Each live pole of a 16 A, 400 V plug needs one conductor, from the socket's sleeve to the clamped core. Positions in mm from the rear face of the plastic boss that holds it.
- Socket: contact 5 across, from 13 to 49 ahead, with a rounded tip.
- Boss: hole 13 long. At its rear a springy hook ring, 6 across and 2.5 long; ahead of that the hole widens from 6.6 to 6.7. The part is pushed in from the rear.
- Room behind the boss: 7.2 across, 13 long, with a side channel for the screw.
- Clamping screw: M3 × 6, rounded end, square to the axis, 7.5 behind.
- Core: 1 to 2.5 mm² flexible or up to 4 mm² solid, stripped 10 to 12.
- Push of 150 N rearward; about 30 N forward on withdrawal.
- 2,000,000 a year.

One solid piece avoids a joint in the current path. Free-cutting brass suits two million turned parts a year, and the 5 mm contact carries only 16 / 19.6 = 0.8 A/mm².

The terminal is 7 mm across, the bar's own size. Its front shoulder rests on the boss and takes the withdrawal pull. Ahead of it a neck, 6 mm across and 2.6 mm long, receives the hook ring. The square step up to the 6.8 mm seat then blocks the rearward push. The seat presses into the boss with 0.1 mm of interference, and a 1.5 mm long chamfer at its front spreads the hook on the way in.

The wire bore is on the axis, 3 mm across and 11 mm deep, with a 4.4 mm mouth that gathers the strands. The tapped cross hole has about four turns in the 2 mm wall. Its thread runs 0.6 mm past the bore's centre, so the screw can follow a thin core down.

CAD program (FreeCAD, mm):

```python
"""Phase pin."""

import math
import FreeCAD as App
import Part
from FreeCAD import Vector

SHROUD_L = 37
SEAT_AT = 50
HOOK_L = 2.5
PHASE = dict(d=5, length=49, neck_d=6, seat_d=6.8, terminal_d=7, terminal_l=11.5, bore_l=11, screws=[7.5])
TIP_R, TERMINAL_CHAMFER = 1.5, 0.3
NECK_L = HOOK_L + 0.1
SEAT_END = SEAT_AT - SHROUD_L
SEAT_CHAMFER = 1.5
STRAIGHT_AT, SEAT_TAPER = 8.7, 0.06  # behind its straight part, the seat follows the hole's draft
WIRE_D, WIRE_MOUTH_D, DRILL_POINT = 3, 4.4, 118  # pillar terminal of IEC 60309-1, size 2: 1 to 2.5 mm2 flexible, to 4 mm2 solid
SCREW_D = 3
TAPPED_PAST = 0.6


def pin(d, length, neck_d, seat_d, terminal_d, terminal_l, bore_l, screws):
    """Contact pin, seat, the neck for the boss's hook, and a pillar terminal with its tapped cross holes."""
    end, mouth = -terminal_l, (WIRE_MOUTH_D - WIRE_D) / 2
    point = math.tan(math.radians(DRILL_POINT / 2))
    corners = [
        (d / 2, length - TIP_R), (d / 2, SEAT_END), (seat_d / 2, SEAT_END - SEAT_CHAMFER), (seat_d / 2, STRAIGHT_AT),
        (seat_d / 2 - SEAT_TAPER, NECK_L), (neck_d / 2, NECK_L), (neck_d / 2, 0), (terminal_d / 2, 0),
        (terminal_d / 2, end + TERMINAL_CHAMFER), (terminal_d / 2 - TERMINAL_CHAMFER, end),
        (WIRE_MOUTH_D / 2, end), (WIRE_D / 2, end + mouth), (WIRE_D / 2, end + bore_l), (0, end + bore_l + WIRE_D / 2 / point),
        (0, length), (d / 2 - TIP_R, length)]
    points = [Vector(x, 0, z) for x, z in corners]
    tip_middle = Vector(d / 2 - TIP_R, 0, length - TIP_R) + Vector(1, 0, 1) * (TIP_R * math.sqrt(0.5))
    tip = Part.Arc(points[-1], tip_middle, points[0]).toShape()
    profile = Part.Face(Part.Wire(Part.makePolygon(points).Edges + [tip]))
    part = profile.revolve(Vector(0, 0, 0), Vector(0, 0, 1), 360)
    for at in screws:
        part = part.cut(Part.makeCylinder(SCREW_D / 2, terminal_d + TAPPED_PAST, Vector(-TAPPED_PAST, 0, -at), Vector(1, 0, 0)))
    return part


result = pin(**PHASE)
Part.show(result)
```
